- Tray of a slide-in battery for a toy drone, handled by children.
- Datum: middle of the craft at floor level, x to the nose, z up.
- Bay: side walls at y ±11.5 mm; carrying lips with tops at z 2.2, outside y ±9.4; nose stop at x 28; latch at x -28.4.
- Cell: 40 x 20 x 7.5, from x -25.7, on a pad 0.5 thick.
- Circuit board: 11.2 x 20.2 x 0.8, centred at x 21.2, underside at z 6.7.
- Plug: shroud 6.6 x 3.6, centred at z 9.6, enters 4 mm through the nose.
- A lid is joined permanently at z 11.85.
- The pack goes in nose first, by feel, and is pulled out by a thumb below. Pull up to 20 N.
- 100,000 a year.

The pouch cell is soft, so it needs a hard tray that can be closed for good. ABS is stiff and welds well by ultrasound. The tray is 56 x 22.6 mm with 1 mm walls, which leaves 0.2 mm to the bay on each side and above the lips.

The cell's pad lies on the floor at z 3.4. Ahead of it, four small ledges carry the circuit board at z 6.7. Two stops between cell and board keep the board from sliding back when the plug is pushed in, so the cell's tabs don't take that load.

The nose wall has an opening 7.4 mm wide, 0.4 mm clear of the shroud on each side. Under the nose a ramp, 2.5 mm long and 1.3 mm high, lifts the pack on to the lips when it is fed in by feel.

Three ridges, 0.4 mm high, give the thumb a hold near the tail. They are 12 mm wide, so they stay between the lips.

The model, in build123d:

```python
"""Battery case. An open tray for the cell, with ledges and stops for the protection board"""

import math
from build123d import *

ABS_WALL = 0.95
CASE_WALL = 1
DRAFT = 0.6
PLAY = 0.2
BOARD_THICK = 0.8
PACK_TAIL, PACK_NOSE, PACK_HALF, PACK_LOW, PACK_TOP, PACK_RAMP = -28, 28, 11.3, 2.4, 12.8, (2.5, 1.3)
LID_Z, PACK_FLOOR = PACK_TOP - ABS_WALL, PACK_LOW + CASE_WALL
GUARD_X, GUARD_Z, GUARD_SIZE = 21.2, 6.7, (11.2, 20.2)  # the protection board
GUARD_TOP = GUARD_Z + BOARD_THICK
CONNECTOR_SIZE = (6, 6.6, 3.6)
GRIPS, GRIP_HIGH = (-25, -22.5, -20), 0.4  # ridges under the pack


def lean(high, angle=DRAFT):
    return high * math.tan(math.radians(angle))


def about(middle, size):
    return middle - size / 2, middle + size / 2


def pad(x, y, z0, z1, taper=DRAFT, corner=0, mode=Mode.ADD):
    """A block or pocket over the spans x and y at z0, narrowing towards z1."""
    sections = []
    for z, less in ((z0, 0), (z1, lean(abs(z1 - z0), taper))):
        with BuildSketch(Plane.XY.offset(z)) as section:
            with Locations((sum(x) / 2, sum(y) / 2)):
                Rectangle(abs(x[1] - x[0]) - 2 * less, abs(y[1] - y[0]) - 2 * less)
            if corner:
                fillet(section.vertices(), corner - less)
        sections.append(section.sketch)
    loft(sections, ruled=True, mode=mode)


def socket_notch():
    """The opening in the pack's nose that takes the shroud of a BT2.0 plug: the craft's, or the charging lead's."""
    with BuildPart() as notch:
        pad((PACK_NOSE - 2, PACK_NOSE + 1), about(0, CONNECTOR_SIZE[1] + 4 * PLAY), GUARD_TOP - 0.2, LID_Z + 1, -DRAFT)
    return notch.part


def pack_body(wall):
    """The battery case as a solid, or with wall the room inside it. The ramp under its nose finds the lips of the bay."""
    long, high = PACK_RAMP
    with BuildPart() as body:
        pad((PACK_TAIL + wall, PACK_NOSE - wall), about(0, 2 * (PACK_HALF - wall)), LID_Z, PACK_LOW + wall, corner=1.4 - wall)
        if not wall:
            fillet(body.edges().group_by(Axis.Z)[0], 0.4)
        split(bisect_by=Plane((PACK_NOSE - long - 0.4 * wall, 0, PACK_LOW + wall), z_dir=(-high, 0, long)))
    return body.part


half, (tail, nose) = PACK_HALF - CASE_WALL, about(GUARD_X, GUARD_SIZE[0])
with BuildPart() as case:
    add(pack_body(0))
    add(pack_body(CASE_WALL), mode=Mode.SUBTRACT)
    for side in (1, -1):
        pad((tail - 0.98, tail - 0.03), (side * (half - 1.3), side * (half + 0.4)), PACK_FLOOR - 0.1, GUARD_TOP + 0.5)
        for span in ((tail - 0.5, tail + 0.7), (nose - 2.8, nose - 1.6)):
            pad(span, (side * (half - 0.9), side * (half + 0.3)), PACK_FLOOR - 0.1, GUARD_Z)
    add(socket_notch(), mode=Mode.SUBTRACT)
    # Ridges for the thumb
    for x in GRIPS:
        pad(about(x, 1.3), about(0, 12), PACK_LOW, PACK_LOW - GRIP_HIGH, 10)

result = case.part
```
